- Closes the opening under a servo in a drone's wing or tail, while the servo's arm still reaches out.
- Datum: middle of the opening, on the ledge that carries the cover; x along the hinge, y aft, z into the panel, in mm.
- Opening in the skin: 58 × 43 with 4 mm corners. The ledge lies 0.85 to 1.0 below the outer face.
- Ledge holes for 2.2 mm tapping screws at x = ±25.5, y = 0.
- Arm: 2 thick and 5.6 wide, in the plane x = 17, turning about y = 9, z = 5.3. It points out of the panel and swings 38° each way. In right-hand panels all this is mirrored.
- Load: air pressure only.
- Light rain, sun; removed for servo repair.
- 600 a year.

With only air pressure to bear, a flat piece of 1 mm ABS is enough. It fills the ledge's depth, so it ends flush with the skin or 0.15 mm proud of it. Laser cutting needs no tool, and white paint matches the panel.

The outline is 57.2 × 42.2 mm, 0.4 mm smaller than the opening on every side. Two 2.5 mm holes take the screws.

The arm sets the slot. At the cover's outer face, 6.3 mm from the servo's axis, a swing of 38° moves the arm 4.9 mm to each side, and half its slanted width adds 3.6 mm. That makes 8.5 mm each way. The slot is 19 mm long, so the arm clears its ends, and 4 mm wide, which leaves 1 mm on each face of the arm.

The sheet has no bend or countersink. Turned over, it fits a right-hand panel, so one shape serves all four places.

CAD program (CadQuery, mm):

```python
"""Servo cover. Here z = 0 is the middle of the sheet, which lies 0.5 mm outside the ledge; x and y are the brief's."""

import cadquery as cq

SEAM = 0.4
CLEAR = {2.2: 2.5, 3: 3.4, 4: 4.5, 5: 5.5}  # clearance holes by screw size
SERVO_AXIS = 9
FRAME_WINDOW = (58, 43)
FRAME_X = -17
COVER_T = 1
COVER_SCREWS, ARM_SLOT = (-25.5, 25.5), (4, 19)

cover = (
    cq.Workplane("XY")
    .box(FRAME_WINDOW[0] - 2 * SEAM, FRAME_WINDOW[1] - 2 * SEAM, COVER_T)
    .edges("|Z")
    .fillet(4)
    .faces(">Z")
    .workplane(origin=(0, 0, 0))
    .pushPoints([(-FRAME_X, SERVO_AXIS)])
    .slot2D(ARM_SLOT[1], ARM_SLOT[0], 90)
    .cutThruAll()
    .pushPoints([(x, 0) for x in COVER_SCREWS])
    .hole(CLEAR[2.2])
)

result = cover
```
